Cats leave the lower room of an outdoor cat house over this bottom crosspiece, which joins two posts 18 mm thick and 455 mm apart and may take 80 N anywhere. Along it from the left post's face, a doorway fills 0 to 200 mm, an upright jamb stands at 200 to 230 mm with a slot 8 mm deep in its right edge, and 9 mm thick wall boards run from that slot to the right post; the boards start 96 mm above the ground, the room's floor is at 104 mm, and the body must stay 60 mm clear of wet ground. Both posts are 30 mm wide along the wall and drilled 85 mm above the ground for a 3.5 x 45 mm screw into the piece's end. Both posts have slots 9.6 mm wide and 8 mm deep facing the piece, but the left one ends at the doorway, where its full width stops at 96 mm. The yearly need is 2,000.

A threshold should be level with the floor, so the top is at 104 mm. A 30 mm high, 18 mm thick spruce rail then leaves 74 mm below it. It is sawn, routed and painted.

Both ends have tenons 9 mm thick and 7.5 mm long for the posts' slots. At the doorway the slot stops short, so the top 8 mm of that tenon is cut away. Each end also has a pilot hole for a 3.5 mm screw through the post.

The boards stand in a groove 8 mm deep that begins under the jamb's own slot and runs out at the right. Across the doorway the top stays whole, so no water or dirt collects where cats tread. A countersunk hole from below, 211 mm from the left post, meets the solid wood of the jamb. With 80 N at mid-span, the 22 mm under the groove sees about 6 MPa.

The part in CadQuery (millimetres):

```python
"""Escape sill. The origin is the rail's centre, with x to the right and y up:
the left post's face is at x = -227.5 and the ground at y = -89."""

import cadquery as cq

depth = 515
frame_w, frame_t, ease = 30, 18, 1.5
groove_d, fit, end_play = 8, 0.6, 0.5  # slats and stub tenons share one groove, with room for paint
escape_w = 200  # escape door in the rear wall
slat_t = 9
frame_screw = (3.5, 45)
pilot_d, clear_d = {3: 2, 3.5: 2.5, 4.2: 3.2}, {3: 3.5, 3.5: 4}
groove_w, lap = slat_t + fit, groove_d - end_play
half, core = frame_w / 2, (frame_w - groove_d) / 2  # a member's centre, and the middle of the wood behind its groove
side_span = depth - 2 * frame_w


def stock(length, w=frame_w, t=frame_t, r=ease):
    """Planed timber along x."""
    return cq.Workplane("XY").box(length, w, t).edges("|X").fillet(r)


def pilot(screw, passes, side, point):
    """Pilot hole for a screw that first passes through so much of other pieces; ten diameters deep at most."""
    d = pilot_d[screw[0]]
    hole_depth = min(screw[1] - passes + 0.5, 10 * d)
    return cq.Workplane("YZ", origin=point).circle(d / 2).extrude(-side * hole_depth)


def stopped_groove(side, start, end, d=groove_d):
    """Routed into the edge at side = +1 or -1; its round ends lie beyond start and end."""
    return (
        cq.Workplane("XZ", origin=((start + end) / 2, side * half, 0))
        .slot2D(end - start + groove_w, groove_w)
        .extrude(d, both=True)
    )


def rail(span, screw_y):
    """Screwed stub tenons at both ends."""
    p = stock(span).union(cq.Workplane("XY").box(span + 2 * lap, frame_w, slat_t))
    for s in (-1, 1):
        p = p.cut(pilot(frame_screw, frame_w - lap, s, (s * (span / 2 + lap), screw_y, 0)))
    return p


def door_groove(opening):
    return opening + 2 * core - side_span / 2, side_span / 2 + frame_w


opening = escape_w
side = 1

result = (
    rail(side_span, core - half)
    .cut(stopped_groove(side, *door_groove(opening)))
    .cut(
        cq.Workplane("XY", origin=(-side_span / 2 - lap, side * half, 0))
        .box(2 * lap, 2 * groove_d, frame_t)
    )
    .copyWorkplane(cq.Workplane("XZ", origin=(0, -side * half, 0)))
    .pushPoints([(opening + core - side_span / 2, 0)])
    .cskHole(clear_d[frame_screw[0]], 2 * frame_screw[0], 90)
)
```
